Three keys on a robotic mower's control panel must work with wet fingers and keep rain off the circuit board below. Please design them as you see fit, in one piece or several.

The datum is the panel's top face, at the centre of the middle key. The panel is 2.6 mm thick. Its middle opening is 18.8 x 20.8 mm. The two outer ones are 18.8 mm long, run from 12.6 to 34.4 mm on either side, and have their rear outer corner cut off, by 6.2 mm each way. The board's top face is 12.4 mm below the datum. It carries three push switches at 0 and ±23 mm, whose buttons end about 5 mm above the board. Screw bosses stand 47 mm to either side, and the display begins 29 mm ahead. The board ends 16 mm behind, inside a wall that hangs from the panel.

The panel lies in the sun and is hosed. We need 20,000 sets a year.

Three loose keys would need three seals. One soft moulding has all the keys on a common mat, 28 x 80 mm, which is bonded under the panel and closes every opening. TPE gives the softness, and an ordinary injection mould makes it.

The mat is 1.2 mm thick and bonded up to the openings, so the 0.4 mm of it that stays free round a key is too narrow to bend. What gives is the key's top, which dishes over its hollow and takes the pin down. In a TPE of 50 Shore A the half millimetre to a click takes about 2 N, besides the switch's own force. Pressing also pulls at the bond. A rim round the mat therefore reaches down to the board and props it up.

Each key has a gap of 0.4 mm in its opening and stands 2 mm proud, with a bevelled edge, so a finger finds it. It is hollow from below, with walls of 1.6 mm and a top of 2 mm, which avoids thick sections that would sink. A 5 mm pin under each key ends 5.3 mm above the board, just clear of its switch, so no key rests pressed. The pin is the one thick section left, and may draw a shallow dimple in the key's face, which does no harm.

The part in build123d (millimetres):

```python
"""Keypad, in the mower's coordinates: x forward, y left, z up. The panel's top face at the middle key's centre is (15, 0, 303)."""

import math
from build123d import *

THIN = 2.6
DRAFT = 1
PANEL_Z = 303
KEYS = [[(6, -10), (24, -10), (24, 10), (6, 10)], [(6, 13), (24, 13), (24, 34), (12, 34), (6, 28)]]
KEY_X, KEY_PITCH = 15, 23
BOARD_T = 1.6
DISPLAY_AT = (53, 0, 289)


def tan(degrees):
    return math.tan(math.radians(degrees))


def whole(half):
    """An outline from its left half."""
    return [*half, *((x, -y) for x, y in reversed(half) if y)]


def oblong(x0, x1, half_width):
    return whole([(x0, half_width), (x1, half_width)])


def outline(points, radius=0, grow=0, z=0):
    """A polygon at height z with round corners, grown all round by grow."""
    p = [Vector(x, y, z) for x, y in points]
    hand = math.copysign(1, sum(a.cross(b).Z for a, b in zip(p, p[1:] + p[:1])))
    corners = []
    for a, b, c in zip(p[-1:] + p[:-1], p, p[1:] + p[:1]):
        u, v = (b - a).normalized(), (c - b).normalized()
        turn = math.atan2(u.cross(v).Z, u.dot(v))
        b += (u + v).cross(Vector(0, 0, hand)) * (grow / (1 + u.dot(v)))
        r = max(radius + grow * math.copysign(1, turn * hand), 0.3) if radius else 0
        cut = r * abs(math.tan(turn / 2))
        corners.append((b - u * cut, b + (v - u).normalized() * (r / math.cos(turn / 2) - r), b + v * cut))
    arcs = [[Edge.make_three_point_arc(*c)] if radius else [] for c in corners]
    return Wire([e for arc, c, d in zip(arcs, corners, corners[1:] + corners[:1]) for e in (*arc, Edge.make_line(c[2], d[0]))])


def prism(points, z0, z1, radius=0, grow=0, draft=0):
    """An outline drawn from z0 to z1; it narrows toward z1 by the draft, or widens if that is negative."""
    if not draft:
        return Solid.extrude(Face(outline(points, radius, grow, z0)), (0, 0, z1 - z0))
    return Solid.make_loft([outline(points, radius, grow, z0), outline(points, radius, grow - abs(z1 - z0) * tan(draft), z1)], ruled=True)


def pin(x, y, z0, z1, d, draft=0):
    """A round feature of diameter d at z0, which narrows toward z1 by the draft."""
    plane, length = Plane((x, y, z0), x_dir=(1, 0, 0), z_dir=(0, 0, z1 - z0)), abs(z1 - z0)
    return Solid.make_cone(d / 2, d / 2 - length * tan(draft), length, plane) if draft else Solid.make_cylinder(d / 2, length, plane)


def key_outlines():
    return [KEYS[0], KEYS[1], [(x, -y) for x, y in KEYS[1]]]


under, board, mat = PANEL_Z - THIN, DISPLAY_AT[2] + BOARD_T, oblong(1, 29, 40)
with BuildPart() as pad:
    # Mat, which is bonded under the panel, and its rim, which stands on the board
    add(prism(mat, under, board, 3, draft=DRAFT))
    add(prism(mat, under - 1.2, board, 3, -2.4, -DRAFT), mode=Mode.SUBTRACT)
    for key in key_outlines():
        add([prism(key, under, PANEL_Z + 1.4, 2, draft=DRAFT), prism(key, PANEL_Z + 1.4, PANEL_Z + 2, 2, -0.1, 45)])
        add(prism(key, under - 1.2, PANEL_Z, 2, -1.6, DRAFT), mode=Mode.SUBTRACT)
    add([pin(KEY_X, k * KEY_PITCH, PANEL_Z + 0.5, board + 5.3, 5, 2) for k in (-1, 0, 1)])

result = pad.part
```
